- A microscope's fine-focus knob needs a light, steady drag. A wave spring washer makes it, and this part is the face on which the washer presses at the knob's side. It must turn with the shaft and keep the washer off the plastic knob.
- Datum: the face of a brass bush, square to the shaft. The bush does not turn with the shaft.
- Shaft: 3 mm, with a flat 1 mm from its axis.
- Washer: on the bush's face, 10 mm inside and 12.6 mm outside, 0.8 mm high as fitted, 15 N.
- Knob: its 7 mm hub ends 1.3 mm above the bush's face.
- Room: 32 mm across, between two screw heads.
- Drag at a friction of 0.15: 15 x 0.15 x 5.65 = 13 N mm.
- One at each end of the shaft: 10,000 a year.

If the washer rubbed on the plastic hub, it would wear a groove and the drag would change. A hard steel disc keyed to the shaft gives it a lasting face. Stainless spring steel strip is hard as bought and needs no plating, and one press stroke pierces and blanks the disc.

The thickness is what the stack leaves: 1.3 − 0.8 = 0.5 mm. The washer presses near the rim and the hub supports the middle, so the disc is bent over a lever of 5.65 − 3.5 = 2.15 mm. Round the hub's 22 mm edge that gives about 6 x 15 x 2.15 / (22 x 0.5²) = 35 MPa, little for this steel.

At 13.5 mm across, it covers the washer with 0.45 mm to spare all round. The D-shaped hole is 3.1 mm, with its flat 1.05 mm from the axis. It is loose enough for the disc to settle flat against the hub, yet the flat still turns it with the shaft.

The part in build123d (millimetres):

```python
"""Friction disc. z = 0 is its face on the washer, 0.8 mm above the bush's face."""

from build123d import *

ON_Z = (Align.CENTER, Align.CENTER, Align.MIN)
CUT = Mode.SUBTRACT
DISC_D = 13.5
DISC_T = 0.5
FINE_KEY = 1


def dee(d, flat, z, length):
    """A hole with a flat at +x."""
    with BuildPart() as part:
        with BuildSketch(Plane.XY.offset(z)):
            Circle(d / 2)
            split(bisect_by=Plane.YZ.offset(flat), keep=Keep.BOTTOM)
        extrude(amount=length)
    return part.part


with BuildPart() as disc:
    Cylinder(DISC_D / 2, DISC_T, align=ON_Z)
    add(dee(3.1, FINE_KEY + 0.05, 0, DISC_T), mode=CUT)

result = disc.part
```
